Design the wheel that drives one rubber track of a stair climber. Sideways places are from the track's centre plane.

- Track: 50 mm wide, XH teeth of 22.225 mm pitch, 6.35 mm high and 7.9 mm wide at the tip, with a 10 mm groove along the middle of the teeth. Speed 5 m/min, so 12.5 rpm suits the gearbox.
- Shaft: 25 mm, with an 8 × 7 × 32 key sunk 4 mm. An M10 bolt with a 30 × 2.5 washer clamps the wheel, 12 mm outside the plane, against a bearing's inner ring 35 mm inside it.
- The bearing's housing has a 38 mm bore there and ends 29.5 mm inside the plane.
- Four housing screws, on a 67 mm circle at 30, 150, 210 and 330 degrees, must be reached with the wheel in place.
- Peak torque 146 N m: the wheels of both tracks are keyed to one shaft, and when one track slips the other takes it all. Wet floors. 600 a year.

5 m/min at 12.5 rpm is 400 mm a turn, or 18 teeth. At this torque aluminium is strong enough: the key presses on the hub with 146 / 0.0125 = 11.7 kN over 3 × 24 mm, or 162 MPa, and 6061-T6 yields at about 275 MPa. I turn the wheel from 6061-T6, mill the teeth, broach the keyway and anodise it black against wet.

The rim is 40 mm wide. The tooth gaps are milled from both faces and leave a 9 mm rib between them, which runs in the track's groove and keeps the track from wandering. The gaps are 7.6 mm deep, so the track's teeth do not touch bottom.

A 37 mm hub reaches 15 mm inward through the housing's bore to the bearing. On the outside, a recess 40 mm wide and 8 mm deep takes the washer and most of the bolt's head. Six 22 mm holes on a 76 mm circle save mass, and four of them open on to the housing screws.

The part in CadQuery (millimetres):

```python
"""Sprocket. z = 0 on the rim's inner face, 20 mm inside the track's centre plane, and z points outward; sizes named _Y are places from the machine's middle."""

import math
import cadquery as cq

CHAMFER = 0.5
TRACK_GROOVE = 10
TOOTH_PITCH = 22.225
LAND = 1.4
SPROCKET_TEETH = 18
PITCH_R = SPROCKET_TEETH * TOOTH_PITCH / (2 * math.pi)
SHAFT_D = 25
KEY_W = 8
KEY_HUB = 3.3
DRIVE_BEARING, DRIVE_BEARING_Y = (25, 47, 12), 72  # 6005
WHEEL_Y, WHEEL_W = 99, 40  # inner face and width of sprockets and idlers
SPROCKET_HUB, SPROCKET_RECESS, SPROCKET_HOLES, SPROCKET_RIB = 37, (40, 8), (6, 76, 22), TRACK_GROOVE - 1
SPROCKET_GAP = (13.8, 7.6, 7.6, 4.2)  # a tooth gap: top, floor, depth, root radius


def sprocket_gap(width):
    """One tooth gap, open to the outside."""
    top, floor, depth, root = SPROCKET_GAP
    r = PITCH_R - LAND
    inner, outer = r - depth, r + depth / 4
    half_top = top / 2 + (top - floor) / 8
    return (
        cq.Workplane("XY")
        .polyline([(inner, -floor / 2), (outer, -half_top), (outer, half_top), (inner, floor / 2)])
        .close()
        .extrude(width)
        .edges("|Z and <X")
        .fillet(root)
    )


hub, (recess, deep), (count, pcd, size) = DRIVE_BEARING_Y + DRIVE_BEARING[2] - WHEEL_Y, SPROCKET_RECESS, SPROCKET_HOLES
bore, r = SHAFT_D / 2, PITCH_R - LAND

sprocket = (
    cq.Workplane("XZ")
    .polyline([
        (bore + CHAMFER, hub),
        (SPROCKET_HUB / 2, hub),
        (SPROCKET_HUB / 2, 0),
        (r, 0),
        (r, WHEEL_W),
        (recess / 2, WHEEL_W),
        (recess / 2, WHEEL_W - deep),
        (bore, WHEEL_W - deep),
        (bore, hub + CHAMFER),
    ])
    .close()
    .revolve(360, (0, 0, 0), (0, 1, 0))
)

# the rib between the two rows runs in the track's groove
gap = sprocket_gap((WHEEL_W - SPROCKET_RIB) / 2)
gaps = gap.union(gap.translate((0, 0, (WHEEL_W + SPROCKET_RIB) / 2)))
for i in range(SPROCKET_TEETH):
    sprocket = sprocket.cut(gaps.rotate((0, 0, 0), (0, 0, 1), i * 360 / SPROCKET_TEETH))

sprocket = (
    sprocket.copyWorkplane(cq.Workplane("XY", origin=(0, 0, hub)))
    .polarArray(pcd / 2, 180 / count, 360, count)
    .circle(size / 2)
    .cutBlind(WHEEL_W - hub)
    .pushPoints([((bore + KEY_HUB) / 2, 0)])
    .rect(bore + KEY_HUB, KEY_W)
    .cutBlind(WHEEL_W - hub)
)

result = sprocket
```
